A fixed wheel axle of a fighting robot lies in an open half seat on the wheel guard. This part closes the seat from above.

- Datum: the axle's centre line, which lies 0.3 mm above the seat's top face.
- Axle: 16 mm round steel. It must neither turn nor slide.
- Seat: 54 mm long across the axle and 15 mm wide along it, with a groove 7.7 mm deep.
- The seat has two M6 threads, 18 mm to each side of the axle.
- The wheel can press the axle upward with the robot's whole weight, 1 kN.
- The axle is taken out for service with hand tools.

Quantity: two a year, painted.

An upward load means that this piece, and not the seat, holds the robot up on its wheel. It is a block of S235, 54 x 15 x 15 mm, sawn and milled, with two 6.6 mm holes for M6 screws.

Its groove has the axle's 8 mm radius but is only 7.7 mm deep. With the seat's equal groove this leaves a 0.6 mm gap between the halves once the axle is in. The screws therefore squeeze the axle instead of closing metal on metal, and that grip stops it from turning or sliding.

Above the groove 7.3 mm of steel remains. Half of 1 kN at 18 mm gives about 9 N m, or 68 MPa there. The screws' squeeze bends the same section, about 135 MPa for each kN in a screw, so they are tightened with care: to 1.2 N m, which puts about 1 kN in each. With the wheel's load that makes 203 MPa at most, and S235 yields at 235 MPa; the 10 N m usual for an M6 screw would bend the block for good. At 1 kN a screw and a friction of 0.15, the axle resists about 0.6 kN along it and 5 N m of turning. Thread locker keeps such lightly tightened screws from working loose. The block is tumbled to take off sharp edges before painting.

The model, in FreeCAD:

```python
"""Axle cap, drawn upside down: its joint face is z = 0, the metal lies below, and the axle's centre line runs along y at z = 0.3."""

import FreeCAD as App
import Part
from FreeCAD import Vector

CLEAR = {3: 3.4, 4: 4.5, 5: 5.5, 6: 6.6, 8: 9}  # ISO 273 medium
AXLE_D, AXLE_BAR, AXLE_BLOCK_L, AXLE_SCREW_Y = 16, 15, 54, 18
AXLE_NIP = 0.3  # each half seat is this much shallow, so that the cap squeezes the axle
FAR = Vector(0, 1, 0)
UP = Vector(0, 0, 1)


def round_at(at, way, d, length):
    return Part.makeCylinder(d / 2, length, at, way)


hole_d = CLEAR[6]

half = Part.makeBox(AXLE_BLOCK_L, AXLE_BAR, AXLE_BAR, Vector(-AXLE_BLOCK_L / 2, -AXLE_BAR / 2, -AXLE_BAR))
half = half.cut(round_at(Vector(0, -AXLE_BAR / 2, AXLE_NIP), FAR, AXLE_D, AXLE_BAR))
for x in (-AXLE_SCREW_Y, AXLE_SCREW_Y):
    half = half.cut(round_at(Vector(x, 0, -AXLE_BAR - 1), UP, hole_d, AXLE_BAR + 2))

result = half
Part.show(result)
```
